This is the front plate of a waste drawer in a laboratory filter press, 40 a year. It closes the space below the drawer's front edge and stops the drawer when it is pushed home.

Take the deck, on the drawer's centreline, as datum. The tray's underside is 32 mm up. Its front edge has a notch 122 mm wide and 8 mm deep from front to back, which reaches 45 mm up; the plate fills it. Directly behind is the blunt end of the drawer's runner, 50 mm wide, from 32.5 to 42.5 mm up. That is the stop.

Below the runner a cleat 76 mm wide, from 7 to 32 mm up and fixed to the tray, offers one M4 thread on the centreline, 13 mm up. The plate moves out with the drawer, across the deck and past its edge. Freeing the drawer's catch takes a pull of 15 N. The plate is wiped with water and 70% ethanol.

A drawer front that is also the end stop needs a flat back and one secure fixing, and 15 N asks little of it. I mill it from 6061-T6 in two set-ups and anodise it black.

The upper part is 122 mm wide and 13 mm high, and fills the tray's notch. At 8 mm thick it ends flush with the tray's front. Its back covers the whole end of the runner, so the drawer stops on a 50 x 10 mm face. The tray lies behind the plate, so a push on the tray reaches that face through the screw. The runner bears at most 42.5 mm up, and the plate tips on the cleat's lower edge, 7 mm up and 6 mm below the screw. A push of 15 N then pulls the screw with at most 15 x 35.5 / 6 = 89 N; an M4 holds over 1 kN.

Below the tray the plate keeps its 122 mm down to the foot. A width of 78 mm would hide the 76 mm cleat, but leave 22 mm open on each side below the drawer's front edge. The foot ends 0.5 mm above the deck and does not scrape it when the drawer is pulled.

One 4.5 mm hole, 13 mm above the deck, takes the screw into the cleat. The notch keeps the plate from turning about it.

The part in CadQuery (millimetres):

```python
"""Tray stand."""

import cadquery as cq

CLEAR = {2.5: 2.9, 3: 3.4, 4: 4.5, 6: 6.6, 8: 9, 10: 10.2, 14: 14.2, 16: 16.3}
TRAY_W = 122
STAND_T, STAND_H, STAND_SCREW = 8, 45, 13
TRAY_PLAY = 0.5


def symmetric(half):
    return half + [(-u, v) for u, v in reversed(half)]


# Full width down to the foot, to close the space below the tray
half = [(TRAY_W / 2, TRAY_PLAY), (TRAY_W / 2, STAND_H)]

result = (
    cq.Workplane("XZ")
    .polyline(symmetric(half))
    .close()
    .pushPoints([(0, STAND_SCREW)])
    .circle(CLEAR[4] / 2)
    .extrude(-STAND_T)
)
```
